When our six-armed drone is folded, each arm's 30 mm tube lies across the next arm, and we need the piece on that next arm which stops it there and holds it in the van until someone pulls it out by hand. Measured from the drone's centre along the carrying arm, with heights from that arm's axis, the piece sits on the arm's own 30 mm tube between 156 mm (the canopy) and 203 mm (a hinge fitting of 17 mm radius, growing to 23.5 mm from 241 mm on), over a saddle with screw holes at 165 and 181 mm, 24 mm to either side; the stowed tube's axis passes 229 mm out, 13 mm to one side and 55 mm up, 19° off square to the arm in plan and climbing 12°, and it leaves outward. A bought rubber button, 12 mm across and 6 high, gives the snap, the stowed arm weighs about 1 kg, and we need 360 a year for outdoor use.

The piece has to reach out over the hinge fitting and hold a tube that lies skew to its own arm. That shape is awkward to mill, and 360 a year don't pay for a mould, so it is printed in ASA, which stands sunlight.

It is printed on its side. The layers then run within 23° of the plane of the C-shaped jaw, and forcing the jaw open pulls mostly along them, not between them.

- **Jaw:** 30.5 mm bore for the 30 mm tube, open outward. The lower lip falls away at 20° from 9 mm out, which leads the tube in.
- **Snap:** a 12.4 mm pocket, about 2.7 deep, in the upper lip holds the glued rubber button so that it reaches 3 mm into the tube's way out. The tube pushes the button against the wall on the pocket's outward side each time the arm is pulled out, so this wall is 2.4 mm thick at the mouth and 3 mm at the floor. With the plan's outer edge 2 mm further in, it would be only 0.6 and 1.1 mm, too thin to print soundly.
- **Body:** hollow and open below, with walls of about 2.4 mm and 3.6 mm round the jaw.
- **Seat:** two ribs, each 4 mm wide and 30 mm apart over their outsides, bear on the arm's tube. The flanges stop 0.3 mm above the tube's axis, so the four screws squeeze the tube before the faces meet.

CAD program (FreeCAD, mm):

```python
"""Transport clip."""

import math
import FreeCAD as App
import Part
from FreeCAD import Vector

CLEAR = {2.2: 2.5, 2.9: 3.2, 3: 3.4, 4: 4.5, 5: 5.5}  # clearance holes
HEAD_ROOM = {2.2: 4.8, 2.9: 6, 3: 6.4}  # counterbores
TUBE_D = 30
PINCH = 0.3  # each half of a split clamp stops this short of the tube's axis
PRINT_PLAY = 0.4
HINGE_X, HINGE_LEAN, FOLD = 265, 16, 130
PIN_X = -13.2
CLIP_X, CLIP_HALF_W, CLIP_FLANGE, CLIP_SEAT = (158, 188), 29, 7, 4.5
CLIP_SCREWS = [(x, y) for x in (165, 181) for y in (-24, 24)]
CLIP_SIDE = [(158, PINCH), (188, PINCH), (188, 17), (216, 28, 30), (246, 37, 2), (246, 80, 2), (229, 78, 25), (208, 65, 60), (166, 31, 10), (158, 30)]
CLIP_PLAN = [(158, -18), (188, -18, 40), (250, 11, 7), (242, 33, 7), (188, 18, 40), (158, 18)]  # the outer edge leaves a sound wall outside the button's pocket
CLIP_WALL = 2.4
CLIP_HOLLOW = [(162, 0), (184, 0), (184, 20), (191, 20), (191, 0), (218, 0), (218, 64), (210, 62), (166, 27), (162, 27)]  # open below
JAW_AT, JAW_D, JAW_LEAD_IN = 232, 30.5, (9, 20)  # along the folded arm from its split; where the lower jaw begins to fall away, and at what angle
BUMPER, BUMPER_AT, BUMPER_BITE = (12, 10.1, 6), 13.3, 3  # a rubber lip in the upper jaw hooks behind the tube
X, Y, Z = Vector(1, 0, 0), Vector(0, 1, 0), Vector(0, 0, 1)


def outline(points):
    """A flat outline through (x, y) or (x, y, corner radius)."""
    corners = []
    for before, (x, y, *radius), after in zip([points[-1], *points], points, [*points[1:], points[0]]):
        corner = Vector(x, y, 0)
        if not radius:
            corners.append((corner, corner, corner))
            continue
        r = radius[0]
        back, on = (Vector(p[0] - x, p[1] - y, 0).normalize() for p in (before, after))
        half_angle = back.getAngle(on) / 2
        setback = r / math.tan(half_angle)
        middle = corner + (back + on).normalize() * (r / math.sin(half_angle) - r)
        corners.append((corner + back * setback, middle, corner + on * setback))
    edges = []
    for (start, middle, end), following in zip(corners, [*corners[1:], corners[0]]):
        if start != end:
            edges.append(Part.Arc(start, middle, end).toShape())
        edges.append(Part.LineSegment(end, following[0]).toShape())
    return Part.Face(Part.Wire(edges))


def extrude_both(face, reach, place):
    """Extrude a flat outline both ways, then place it."""
    solid = face.translated(Z * -reach).extrude(Z * (2 * reach))
    return solid.transformed(place.toMatrix())


UPRIGHT = App.Placement(Vector(), App.Rotation(X, 90))  # points are (x, z)
HINGE = App.Placement(Vector(HINGE_X, 0, 0), App.Rotation(X, -HINGE_LEAN) * App.Rotation(Vector(1, 1, 1), 120))
FOLDED = App.Placement(Vector(), App.Rotation(Z, 60)) * HINGE * App.Placement(Vector(), App.Rotation(Y, -FOLD), Vector(PIN_X, 0, 0))  # the next arm, folded, seen from this one

# Where the next arm lies in the clip: z along its tube, x the way it leaves.
jaw = FOLDED * App.Placement(Vector(0, 0, JAW_AT), App.Rotation())

hollow = extrude_both(outline(CLIP_HOLLOW), 40, UPRIGHT)
hollow = hollow.common(outline(CLIP_PLAN).makeOffset2D(-CLIP_WALL).extrude(Z * 90))
hollow = hollow.cut(Part.makeCylinder((JAW_D + 3 * CLIP_WALL) / 2, 100, Vector(0, 0, -50)).transformed(jaw.toMatrix()))

half, (straight, fall) = JAW_D / 2, JAW_LEAD_IN
mouth = [(0, -half), (straight, -half), (JAW_D, (straight - JAW_D) * math.tan(math.radians(fall)) - half), (JAW_D, half), (0, half)]
mouth = [Vector(x, y, 0) for x, y in mouth]
round_end = Part.Arc(mouth[-1], Vector(-half, 0, 0), mouth[0]).toShape()
mouth = Part.Face(Part.Wire(Part.makePolygon(mouth).Edges + [round_end]))

clip = extrude_both(outline(CLIP_SIDE), 40, UPRIGHT)
clip = clip.common(outline(CLIP_PLAN).extrude(Z * 90))
flange = Part.makeBox(CLIP_X[1] - CLIP_X[0], 2 * CLIP_HALF_W, CLIP_FLANGE - PINCH, Vector(CLIP_X[0], -CLIP_HALF_W, PINCH))
clip = clip.fuse(flange).removeSplitter()
clip = clip.cut(hollow)
clip = clip.cut(Part.makeCylinder(TUBE_D / 2, CLIP_X[1] + 1 - CLIP_X[0], Vector(CLIP_X[0], 0, 0), X))
clip = clip.cut(extrude_both(mouth, 50, jaw))
bumper = Part.makeCylinder((BUMPER[0] + PRINT_PLAY) / 2, BUMPER[2], Vector(BUMPER_AT, TUBE_D / 2 - BUMPER_BITE, 0), Y)
clip = clip.cut(bumper.transformed(jaw.toMatrix()))
for x, y in CLIP_SCREWS:
    clip = clip.cut(Part.makeCylinder(CLEAR[2.9] / 2, CLIP_FLANGE, Vector(x, y, 0)))
    clip = clip.cut(Part.makeCylinder(HEAD_ROOM[2.9] / 2, CLIP_FLANGE - CLIP_SEAT, Vector(x, y, CLIP_SEAT)))

result = clip.removeSplitter()
Part.show(result)
```
